Design the cup that throws the paint off a rotary atomizer at up to 45,000 rpm. Distances run forward from the shoulder of the turbine's spindle.

The spindle is 22 mm across at the shoulder. Its nose is a cone, 16 mm at the shoulder, tapering 12° a side, 8 mm long. A bought ring magnet, 22 x 16 x 3, travels with the cup and is to pull it towards the shoulder. Paint enters through a distributor: its knurled shank, 9.05 mm, lies at 9.5 to 15 mm, an 11 mm neck seats at 15 mm, and an 18 mm disc lies at 19.5 to 21.5 mm.

The turbine housing leaves a 47 mm bore up to 20 mm. The face with the shaping-air jets stands at 23 mm; its opening is 54 mm, and the cup must come out through it for cleaning. The paint must leave ahead of that face. 150 a year, plus spares.

At 45,000 rpm an edge of 25 mm radius moves at 118 m/s. The hoop stress there is density times speed squared, 2,810 × 118² = 39 MPa, which is small for 7075-T6, and a light cup spares the air bearing. The cup is turned all over, because it must run true. Turning still leaves it some microns out, and balance grade G 1 allows 1 mm/s / 4,712 rad/s = 0.2 µm, so each cup is also balanced to G 1, with its magnet and distributor in, before it is fitted. The metal for that comes off the outside only, as the bowl spreads the paint and the bore centres the cup.

A diameter of 50 mm passes the 54 mm opening with 2 mm to spare all round. The rim stands at 27 mm, 4 mm ahead of the air jets. The bowl is a straight cone, so the paint film thins evenly towards an edge land 0.5 mm wide.

A 12° bore fits the spindle's cone and centres the cup. Its rear face stays 0.15 mm off the shoulder, so the cone always seats first. A pocket of 22 mm, 3 mm deep, puts the magnet right behind that gap. The magnet is glued in: the pocket is open towards the shoulder, so a loose magnet would pull itself out and leave the cup unheld. The 9 mm hole grips the distributor's shank. Outside, the neck is 26 mm, then a cone that clears the housing by 1.8 mm.

The model, in CadQuery:

```python
"""Bell cup. z = 0 is the face with the air jets, and z runs back towards the turbine: the spindle's shoulder is at z = 23, the rim at z = -4.
The magnet is glued into its pocket and the distributor pressed in; then the cup is balanced to G 1, before it is fitted."""

import math
import cadquery as cq

CUP_TAPER = 12
CUP_GAP = 0.15
CUP_R = 25
CUP_RIM = -4
CUP_TO = 23


def taper_r(z):
    """The cone on which a magnet draws the cup tight."""
    return 8 - (CUP_TO - z) * math.tan(math.radians(CUP_TAPER))


def cup_section():
    """The half section (radius, z) of the cup."""
    top = CUP_TO - CUP_GAP
    return [
        (CUP_R - 0.5, CUP_RIM),
        (CUP_R, CUP_RIM),
        (CUP_R, CUP_RIM + 2),
        (13, 14),
        (13, top - 0.3),
        (13 - 0.3, top),
        (11, top),
        (11, top - 3),
        (taper_r(top - 3), top - 3),
        (taper_r(14), 14),
        (4.5, 14),
        (4.5, 8),
        (8, 8),
    ]


points = cup_section()

result = cq.Workplane("XZ").polyline(points).close().revolve(360, (0, 0, 0), (0, 1, 0))
```
